- Passes the force of a torch lift's ball nut to the two uprights of its slide.
- Datum: the screw's axis; x across, y toward the carriage plate, in mm.
- Ball nut: body 24, flange below, four M4 screws on a 32 circle at 45°.
- Uprights: stand on top at (±50, −14.35), each held by an M5 × 30 screw from below.
- Two rubber buffers with M6 × 10 studs stand on top at (±17, −18).
- Two more buffers, 20 across, stop the yoke from below at (±33, −14): its underside is flat and clear there.
- Room: slide plate at y −29.3; guide blocks behind y 0.65, from x ±33 outward; carriage plate at y 28.6, with a 4.5 mm cable running down in front of it, in a clip that stands out 7.4 mm and that the yoke passes.
- Load: 900 N peak, up or down. The nut must sit square to the screw.
- 40 a year, in dust.

The nut needs a square seat and a close bore, so the yoke is milled from aluminium. Seat and bore are cut from the same side, which keeps them square to each other.

The room gives it a T shape. The arms reach to x ±62 but stop at y −1.35, 2 mm in front of the guide blocks. Between the blocks a 42 mm wide boss goes back to y 17 to surround the nut, and still leaves 11.6 mm for the cable and its clip.

The plate is 19.05 mm thick, which takes the 10 mm buffer studs and guides the nut over a good length. Strength asks for less. With 450 N at each upright, the middle sees 450 × 50 = 22,500 N mm. The 21 mm of material beside the bore has a section modulus of about 1,290 mm³, so the stress is 17 MPa.

The bore is 24.03 mm, with a 0.4 mm lead-in.

CAD program (CadQuery, mm):

```python
"""Nut yoke."""

import math
import cadquery as cq

HEAVY = 6.35
CLEAR = {4: 4.5, 5: 5.5, 6: 6.6, 8: 9}  # clearance holes
ENDS = (-1, 1)  # left, right
CAR_Y = -22
CAR_FACE = CAR_Y - HEAVY
BODY_FRONT = -85.3
SCREW_Y = -57
GUIDE15_X = 50
GUIDE15_H = 28
RISER_T = 30
SLIDE_Y = CAR_FACE - GUIDE15_H - RISER_T
YOKE_BUFFERS = [(s * 17, -18) for s in ENDS]
YOKE_T = 19.05
RISER_Y = SLIDE_Y + RISER_T / 2
NUT_D = 24
NUT_CIRCLE = 32


def polar(r, angle, centre=(0, 0)):
    return centre[0] + r * math.cos(math.radians(angle)), centre[1] + r * math.sin(math.radians(angle))


FORE = BODY_FRONT - SCREW_Y
NUT_SCREWS = [polar(NUT_CIRCLE / 2, a) for a in (45, 135, 225, 315)]
LEAD_IN = 0.4
YOKE_HALF, YOKE_ARM, YOKE_BOSS = GUIDE15_X + 12, RISER_Y + RISER_T / 2 - 2 - SCREW_Y, (21, 17)


def yoke_blank():
    half, arm, (side, back) = YOKE_HALF, YOKE_ARM, YOKE_BOSS
    inner_corners = cq.selectors.BoxSelector((-side - 1, arm - 1, -1), (side + 1, arm + 1, YOKE_T + 1))
    return (
        cq.Workplane("XY")
        .polyline([(-half, FORE), (half, FORE), (half, arm), (side, arm), (side, back), (-side, back), (-side, arm), (-half, arm)])
        .close()
        .extrude(YOKE_T)
        .edges("|Z and (<X or >X or >Y)")
        .fillet(3)
        .edges("|Z")
        .edges(inner_corners)
        .fillet(7)
    )


NUT_FIT = 0.03  # the bore is so much larger than the nut

yoke = (
    yoke_blank()
    .faces(">Z")
    .workplane(origin=(0, 0, 0))
    .hole(NUT_D + NUT_FIT)
    .faces("<Z")
    .edges("%CIRCLE")
    .edges(cq.selectors.RadiusNthSelector(-1))
    .chamfer(LEAD_IN)
)
yoke = (
    yoke.faces(">Z")
    .workplane(origin=(0, 0, 0))
    .pushPoints(NUT_SCREWS)
    .hole(4)
    .pushPoints(YOKE_BUFFERS)
    .hole(6)
    .pushPoints([(s * GUIDE15_X, RISER_Y - SCREW_Y) for s in ENDS])
    .hole(CLEAR[5])
)

result = yoke
```
